This post stands at the far rear corner of a packing machine and holds a carriage beam above the table. Everything it joins has its outer face in one upright plane, 250 mm from the machine's middle, and the post goes on the outside. Nothing may reach beyond 350 mm from the middle.

All bolts are M10 on one vertical line. Heights above the floor: 723 mm to the table frame, through a loose 12 mm spacer that brings its face out to that plane, 990 mm to a side rail, 1188 and 1318 mm to the beam. The table frame's underside is at 700 mm.

It carries up to 1200 N downward. The travel cylinder also pushes the beam lengthwise, with 100 N for this post, or 300 N if its pressure reducer sticks. Wheels run on the beam, so sway matters more than strength. Twenty a year; the hall is hosed down.

Sway calls for a section that is stiff lengthwise yet gives the bolts a flat face. A 50 × 50 × 6 mm angle does both. One leg lies on the neighbours and the other stands outward, ending 300 mm from the middle.

Treating the foot as a hinge, 100 N over the 465 mm between table bolt and lower beam bolt bends the post by about 0.19 mm lengthwise. This allows for an angle's bending sideways too when it is pushed along one leg. The stress at that beam bolt's hole is about 18 MPa, or 54 if the reducer sticks, which mild steel bears easily. The two beam bolts, 130 mm apart, hold the corner square.

I saw the post from mild steel, 640 mm long, from 700 to 1340 mm above the floor. Four 11 mm holes, 28 mm from the angle's corner, are drilled in a jig. Both ends are sawn at 38°, which takes the corners off the outstanding leg. Then it is painted.

The model, in build123d:

```python
"""Rear post far.

It is drawn lying down: X runs up the post from its foot, which is 700 mm above the floor; Y runs to the machine's rear
from the angle's corner; Z runs outward from the neighbours' outer face. UP and REAR are the drawing's Z and X.
"""

from math import radians, tan
from build123d import *

NEAR, FAR = -1, 1
UP = (0, 0, 1)
REAR = (1, 0, 0)
OUT = {NEAR: (0, -1, 0), FAR: (0, 1, 0)}


def stock(kind, w, h, wall=0):
    """A stock section: w along Y, h along Z."""
    return {"type": kind, "w": w, "h": h, **({"wall": wall} if wall else {})}


PITCH = {4: 0.7, 5: 0.8, 6: 1, 8: 1.25, 10: 1.5, 12: 1.75}
CLEAR = {4: 4.5, 5: 5.5, 6: 6.6, 8: 9, 10: 11, 12: 13, 16: 18, 20: 21}
RAIL_Z = 1253
SIDE_Y = 250
MEMBER_BOLT_Z = 723
POST, POST_Z, POST_BEVEL, POST_HOLE = stock("angle", 50, 50, 6), (700, 1340), 38, 28
TRACK_DZ = 65
SIDE_RAIL_BOLT_Z = 990
FOOT_Y = 276
FOOT_BOLT_Z = (797, 768)
HOLES = []  # the hole table: every machined hole that has been drawn, for the drill jig and the mill


def rod(at, along, d, length, mode=Mode.ADD):
    """A cylinder from a point along a direction."""
    add(Solid.make_cylinder(d / 2, length, Plane(at, z_dir=along)), mode=mode)


def drill(points, along, d, depth, kind="drill", blind=False, sink=0, pitch=0):
    """Holes that are drilled, reamed or tapped; a blind thread has its core hole three pitches deeper."""
    pitch = (pitch or PITCH[d]) if kind == "tap" else 0
    core = round(d - pitch + 0.001, 1) if pitch else d
    way = Vector(along).normalized()
    for at in points:
        rod(at, way, d, depth, Mode.SUBTRACT)
        if blind:
            rod(at, way, core, depth + 3 * pitch, Mode.SUBTRACT)
            add(Solid.make_cone(core / 2, 0, 0.3 * core, Plane(Vector(at) + way * (depth + 3 * pitch), z_dir=way)), mode=Mode.SUBTRACT)
        if sink:
            add(Solid.make_cone(sink / 2, 0, sink / 2, Plane(at, z_dir=way)), mode=Mode.SUBTRACT)
        HOLES.append({"at": tuple(at), "along": tuple(way), "d": d, "core": core, "pitch": pitch, "depth": depth, "kind": kind, "blind": blind, "sink": sink})


def outline(points, radius=0):
    """A sketch through corner points, with rounded corners."""
    turning = sum(a[0] * b[1] - a[1] * b[0] for a, b in zip(points, points[1:] + points[:1]))
    with BuildSketch() as sketch:
        Polygon(*(points if turning > 0 else points[::-1]), align=None)
        if radius:
            fillet(sketch.vertices(), radius)
    return sketch.sketch


def symmetric(half):
    """The corner points of one half, followed by their mirror images."""
    return half + [(-x, y) for x, y in reversed(half)]


def cross_section(section):
    """A stock section across X."""
    kind, w, h, wall, r = section["type"], section.get("w"), section.get("h"), section.get("wall", 0), section.get("r", 0)
    with BuildSketch(Plane.YZ) as sketch:
        if kind in ("round", "tube"):
            Circle(section["d"] / 2)
            if wall:
                Circle(section["d"] / 2 - wall, mode=Mode.SUBTRACT)
        elif kind == "angle":
            add(outline([(0, 0), (w, 0), (w, wall), (wall, wall), (wall, h), (0, h)]))
        elif kind == "channel":
            add(outline(symmetric([(w / 2, 0), (w / 2, h), (w / 2 - wall, h), (w / 2 - wall, wall)])))
        elif kind == "box":
            RectangleRounded(w, h, r)
            RectangleRounded(w - 2 * wall, h - 2 * wall, r - wall, mode=Mode.SUBTRACT)
        else:
            Rectangle(w, h)
    return sketch.sketch


def sawn(section, length):
    """A length of stock along X."""
    with BuildPart() as part:
        extrude(cross_section(section), length, dir=REAR)
    return part.part


upward = True
front = False

length, bevel = POST_Z[1] - POST_Z[0], POST["h"] * tan(radians(POST_BEVEL))
place = {z: z - POST_Z[0] if upward else POST_Z[1] - z for z in (MEMBER_BOLT_Z, SIDE_RAIL_BOLT_Z, RAIL_Z - TRACK_DZ, RAIL_Z + TRACK_DZ, *FOOT_BOLT_Z)}
with BuildPart() as part:
    add(sawn(POST, length))
    with BuildSketch(Plane.XZ):
        add(outline([(0, 0), (length, 0), (length - bevel, POST["h"]), (bevel, POST["h"])]))
    extrude(amount=POST["w"], both=True, mode=Mode.INTERSECT)
    drill([(x, POST_HOLE, 0) for z, x in place.items() if z not in FOOT_BOLT_Z], UP, CLEAR[10], POST["wall"])
    if front:
        drill([(place[z], 0, FOOT_Y - SIDE_Y) for z in FOOT_BOLT_Z], OUT[FAR], CLEAR[6], POST["wall"])

result = part.part
```
